A thumb stick on a toy remote needs a cover that moves with it, joins its lever to its metal tip and never shows a gap. Take the stick's pivot as datum, z along the upright stick, in mm.

- The lever below is Ø3 and ends at z 7.5, with a flat 1.0 from its axis.
- The tip's stem is Ø3.5, knurled over its first 3.7, and its foot sits at z 8.6.
- The housing above has a spherical underside of radius 13.4 about the pivot. Its opening is a 15.2 square with 6 corner radii.
- The stick module's case stays within 11.0 of the pivot above z 0. Its top, at z 3.8, has an 11.4 square opening for the lever.
- The stick tilts 25° on each of two axes, until the stem meets the opening's edge.

Thumbs push it all day indoors, and it must not turn on the lever. We need 200,000 a year.

Since the housing's underside is a sphere about the pivot, the cover is one too: radius 12.85 mm, 0.55 mm clear at any tilt. The wall is 1.0 mm, so the inside radius of 11.85 mm also clears the module's case.

The skirt runs to 68° from the axis. The opening's corners lie 8.26 mm out, or 38° on the 13.4 mm sphere. With the stick pushed into a corner, about 28°, the far skirt still reaches 40° and keeps the gap shut.

A 5.7 mm hub hangs inside. At 25° its lower corner swings 4.4 mm sideways, within the module's opening. From below it has a D-shaped socket, in which two crush ribs press the lever's flat home, so the dome cannot turn. From above, a 3.45 mm bore takes the knurled stem. A web of 1.1 mm separates the two.

It is injection moulded in ABS, which yields to the knurl and ribs. The rim is the parting line.

The model, in FreeCAD:

```python
"""Stick dome. The origin is the pivot."""

import math
import FreeCAD as App
import Part
from FreeCAD import Vector

DOME_R, DOME_WALL, DOME_ANGLE = 12.85, 1.0, 68  # it closes the gate at every tilt
DOME_HUB_D, DOME_HUB_Z, DOME_BORE = 5.7, 4.4, 3.45
TIP_Z = 8.6
LEVER_D = 3
LEVER_L = 7.5
LEVER_FLAT = 1


def turned(profile):
    """A solid of revolution about z from a closed wire in the XZ plane."""
    return Part.Face(profile).revolve(Vector(0, 0, 0), Vector(0, 0, 1), 360)


def lever_end(play, flat):
    """The lever's end with its flat, or the socket for it."""
    z0 = DOME_HUB_Z - 0.5
    end = Part.makeCylinder((LEVER_D + play) / 2, LEVER_L - z0, Vector(0, 0, z0))
    return end.cut(Part.makeBox(3 - flat, 6, LEVER_L + 1, Vector(flat, -3, 0)))


def lever_socket():
    """Two crush ribs press the lever's flat on the socket's."""
    z0 = DOME_HUB_Z + 0.3
    rib = Part.makeCylinder(0.5, LEVER_L + 1 - z0, Vector(LEVER_D / 2 + 0.455, 0, z0))
    ribs = [rib.rotated(Vector(0, 0, 0), Vector(0, 0, 1), turn) for turn in (120, 240)]
    return lever_end(0.2, LEVER_FLAT - 0.04).cut(ribs)


def stem_bore():
    r = DOME_BORE / 2
    corners = [(0, TIP_Z), (r, TIP_Z), (r, DOME_R - 0.5), (r + 0.5, DOME_R), (0, DOME_R), (0, TIP_Z)]
    return turned(Part.makePolygon([Vector(x, 0, z) for x, z in corners]))


def on(radius, r):
    """The point of the sphere's profile at r from the axis."""
    return Vector(r, 0, math.sqrt(radius**2 - r**2))


inner, hub = DOME_R - DOME_WALL, DOME_HUB_D / 2
rim = on(DOME_R, DOME_R * math.sin(math.radians(DOME_ANGLE)))
inner_rim = Vector(math.sqrt(inner**2 - rim.z**2), 0, rim.z)
hub_top, top = on(inner, hub + 0.1), on(DOME_R, 1)

core = Part.makePolygon([hub_top, Vector(hub, 0, DOME_HUB_Z), Vector(0, 0, DOME_HUB_Z), Vector(0, 0, top.z), top])
profile = Part.Wire(core.Edges + [
    Part.Arc(top, on(DOME_R, DOME_R / 2), rim).toShape(),
    Part.LineSegment(rim, inner_rim).toShape(),
    Part.Arc(inner_rim, on(inner, inner / 2), hub_top).toShape(),
])
dome = turned(profile).cut([lever_socket(), stem_bore()])

result = dome
Part.show(result)
```
